Needed: the housing that collects a suction fan's air and carries its motor, 60,000 a year. Datum: fan axis, z = 0 at the seats on the deck below.

- Impeller: 60 mm across, between z = 0.6 and 9.2; its hub, 8 mm across, reaches 11.3. It turns at 24,000 rpm.
- Motor: face at z = 14.5, 32 mm across, pilot 10 x 2 mm, three M2.5 threads on a 10 mm radius. Three 5.5 mm cooling holes lie between them on 10.5 mm. It sheds about 12 W.
- Deck seats at (33, 17), (34, -17), (-42, 17) and (-37, -17); 2.9 mm screws come up 6.5 mm. The second has a 4.9 mm round recess, 1.3 mm deep; the third has a slot of that width. The deck itself lies at z = -1, and a foam gasket fills the gap under the housing's rim.
- Air leaves toward +y, on the -x side.
- A circuit board rests at z = 19 on four points at (±24, ±19), fixed by 2.2 mm screws.
- The exhaust air is damp.

The motor's heat and its fast rotor call for something stiffer and more heat-proof than ABS, so I mould the housing in nylon with 30 % glass.

The spiral is built from two arcs. The gap round the impeller grows from about 3 mm near the tongue to almost 9 mm before the outlet, so the air has more room as it gathers. The outlet is open at the rim, where the core can shut off against the cavity without a slide.

The roof is 2 mm thick and the walls 1.8 mm. The roof has a 10.1 mm bore for the motor's pilot, and three holes that let the impeller draw cooling air through the motor.

Two 4.8 mm spigots set the housing on the deck. One sits in the round recess and one in the slot, so the spacing need not be exact. Four posts on the roof carry the board, which saves a bracket.

The part in build123d (millimetres):

```python
"""Fan housing. The deck's seats, z = 0 in the brief, lie at z = 26.5 here."""

import math
from build123d import *

def tan(degrees):
    return math.tan(math.radians(degrees))


def polar(radius, degrees):
    return radius * math.cos(math.radians(degrees)), radius * math.sin(math.radians(degrees))


WALL, DRAFT, CORE_DRAFT, LEAD_IN, INSIDE_R = 2, 1, 0.6, 0.4, 0.6
BIG_PILOT = 2.3
BIG_BOSS = 6
SMALL_PILOT = 1.75
SMALL_BOSS = 4.8
DUCT_Z = 22.5
GASKET_SET = 1
COVER_Z = DUCT_Z + GASKET_SET
DECK_Z = COVER_Z + WALL
SEAT_Z = DECK_Z + GASKET_SET  # the housing stands here
DOWEL_D = 4.8
DOWEL_L = 1.2
CASE_T = 1.8
SCROLL = [(-1.75, 34.25), (2.5, 38.5)]  # centre along Y and radius of its two arcs
MOUTH_Y, TONGUE_X, SCROLL_Z = 29, -15, 41
FAN_POSTS = [(33, 17), (34, -17), (-42, 17), (-37, -17)]
FAN_PILOT = 10
FAN_HOLES_R = 10
FAN_SCREWS = [polar(FAN_HOLES_R, 120 * k) for k in range(3)]
FAN_VENTS, FAN_VENT_D = [polar(10.5, 60 + 120 * k) for k in range(3)], 5.5  # the impeller draws cooling air through the motor
MAIN_Z = 45.5
MAIN_POSTS = [(sx * 24, sy * 19) for sx in (1, -1) for sy in (1, -1)]
UP = (Align.CENTER, Align.CENTER, Align.MIN)
FAN_DOWELS = FAN_POSTS[1:3]


def prism(outline, z0, z1, draft=DRAFT, mode=Mode.ADD):
    """An outline extruded from z0 to z1; it narrows toward z1 by the draft."""
    face = outline.face()
    solid = extrude(face if face.normal_at().Z > 0 else -face, abs(z1 - z0), taper=draft, mode=Mode.PRIVATE).solid()
    if (solid.center().Z > 0) != (z1 > z0):
        solid = solid.mirror(Plane.XY)
    add(solid.moved(Pos(0, 0, z0)), mode=mode)


def posts(places, z0, z1, d, draft=DRAFT, mode=Mode.ADD):
    """Round posts from z0 to z1, d across at z1 and wider toward z0 by the draft."""
    height = abs(z1 - z0)
    radii = (d / 2 + height * tan(draft), d / 2)
    with Locations(*[(x, y, min(z0, z1)) for x, y in places]):
        if draft:
            Cone(*(radii if z1 > z0 else radii[::-1]), height, align=UP, mode=mode)
        else:
            Cylinder(d / 2, height, align=UP, mode=mode)


def bores(places, z0, z1, d, lead_in=LEAD_IN):
    """Plain holes from their mouth at z0 to z1, with a lead-in."""
    posts(places, z0, z1, d, 0, Mode.SUBTRACT)
    if lead_in:
        posts(places, z0, z0 + math.copysign(lead_in, z1 - z0), d, 45, Mode.SUBTRACT)


def pilots(places, z0, z1, d):
    """Cored holes for thread-forming screws, d across at half their depth."""
    posts(places, z0, z1, d - abs(z1 - z0) * tan(CORE_DRAFT), CORE_DRAFT, Mode.SUBTRACT)
    posts(places, z0, z0 + math.copysign(LEAD_IN, z1 - z0), d, 45, Mode.SUBTRACT)


def oblong(x, y, length, width, radius=0, turn=0):
    with BuildSketch() as sketch, Locations((x, y)):
        if radius:
            RectangleRounded(length, width, radius, rotation=turn)
        else:
            Rectangle(length, width, rotation=turn)
    return sketch.sketch


def dowels(places):
    """Spigots under the posts of a unit."""
    posts(places, SEAT_Z, SEAT_Z - DOWEL_L, DOWEL_D, 0)


def scroll_outline(grow):
    """The scroll winds clockwise from its tongue to the mouth, which faces +Y."""
    (y1, r1), (y2, r2) = [(y, r + grow) for y, r in SCROLL]
    tongue = (TONGUE_X + grow, y1 + math.sqrt(r1**2 - (TONGUE_X + grow) ** 2))
    with BuildSketch() as sketch:
        with BuildLine():
            ThreePointArc(tongue, (r1, y1), (0, y1 - r1))
            RadiusArc((0, y1 - r1), (-r2, y2), r2)
            Polyline((-r2, y2), (-r2, MOUTH_Y + 3 + grow), (tongue[0], MOUTH_Y + 3 + grow), tongue)
        make_face()
    return sketch.sketch


def scroll_mouth():
    with BuildPart() as mouth:
        prism(oblong((TONGUE_X - SCROLL[1][1]) / 2, MOUTH_Y + 4, SCROLL[1][1] + TONGUE_X - 1.2, 8), SEAT_Z, SCROLL_Z - WALL, 3)
    return mouth.part


with BuildPart() as housing:
    prism(scroll_outline(CASE_T + 0.2), SEAT_Z, SCROLL_Z)
    fillet(housing.edges().group_by(Axis.Z)[-1], 1.5)
    posts(FAN_POSTS, SEAT_Z, SEAT_Z + 9, BIG_BOSS)
    with BuildPart(mode=Mode.SUBTRACT) as scroll:
        prism(scroll_outline(0.2), SEAT_Z, SCROLL_Z - WALL)
        fillet(scroll.edges().group_by(Axis.Z)[-1], INSIDE_R)
    add(scroll_mouth(), mode=Mode.SUBTRACT)
    dowels(FAN_DOWELS)
    for post in FAN_POSTS:
        pilots([post], SEAT_Z - DOWEL_L * (post in FAN_DOWELS), SEAT_Z + 7.3, BIG_PILOT)
    bores(FAN_VENTS, SCROLL_Z, SCROLL_Z - WALL, FAN_VENT_D, 0)
    bores([(0, 0)], SCROLL_Z, SCROLL_Z - WALL, FAN_PILOT + 0.1)
    bores(FAN_SCREWS, SCROLL_Z, SCROLL_Z - WALL, 2.7, 0)
    posts(MAIN_POSTS, SCROLL_Z, MAIN_Z, SMALL_BOSS)
    pilots(MAIN_POSTS, MAIN_Z, MAIN_Z - 5.4, SMALL_PILOT)

result = housing.part
```
